- Closes a 25 mm round hole in the middle of a pressure gauge's back. If the pressure tube inside bursts, it must leave and let the gas out.
- The wall round the hole is flat stainless sheet, 0.91 mm thick.
- It must let go below 120 kPa inside, since the gauge's window breaks at about 150.
- A building wall stands 12.5 mm behind the sheet's outer face. Inside, 20 mm is free.
- Fitted by hand from outside, without tools.
- Keeps out hose water (IP65) at -40 to +60 °C for ten years.
- 10,000 a year.

The plug has to seal for years and still let go at a modest push: 120 kPa on a 25 mm hole is 59 N. A soft snap fit does both. Silicone of 50 Shore A stays soft at -40 °C.

The body is 25.6 mm across where it passes the sheet, so it is squeezed 0.3 mm all round. A barb stands 0.8 mm beyond the hole's edge behind the wall, and a flange 29.6 mm across and 2 mm thick covers the outside. The skirt is hollow with a wall of about 1.8 mm, so it can fold inward on its way in or out. Its end is narrower than the hole and finds its own way in.

The skirt is 3.5 mm long. Pushed back against the building wall, the plug still leaves a 7 mm gap for the gas.

It is compression moulded, parted at the flange, and the small barb strips out of the mould. I expect release between 30 and 90 kPa, to be tested.

CAD program (CadQuery, mm):

```python
"""Blowout plug."""

import cadquery as cq

CASE_T = 0.91
BLOWOUT_D = 25
PLUG_TIGHT, PLUG_WALL, PLUG_BARB, PLUG_L, PLUG_FLANGE = 0.3, 1.8, 0.5, 3.5, 2  # 50 Shore A

d = BLOWOUT_D
head = PLUG_FLANGE

r = d / 2 + PLUG_TIGHT

result = (
    cq.Workplane("XZ")
    .polyline([
        (0, 0),
        (r - PLUG_WALL, 0),
        (r - PLUG_WALL + 0.2, -PLUG_L),
        (d / 2 - 0.2, -PLUG_L),
        (r + PLUG_BARB, -CASE_T - 0.6),
        (r + PLUG_BARB, -CASE_T),
        (r, -CASE_T),
        (r, 0),
        (r + PLUG_FLANGE, 0),
        (r + PLUG_FLANGE, head),
        (0, head),
    ])
    .close()
    .revolve(360, (0, 0, 0), (0, 1, 0))
    .faces(">Z")
    .edges()
    .fillet(0.5)
)
```
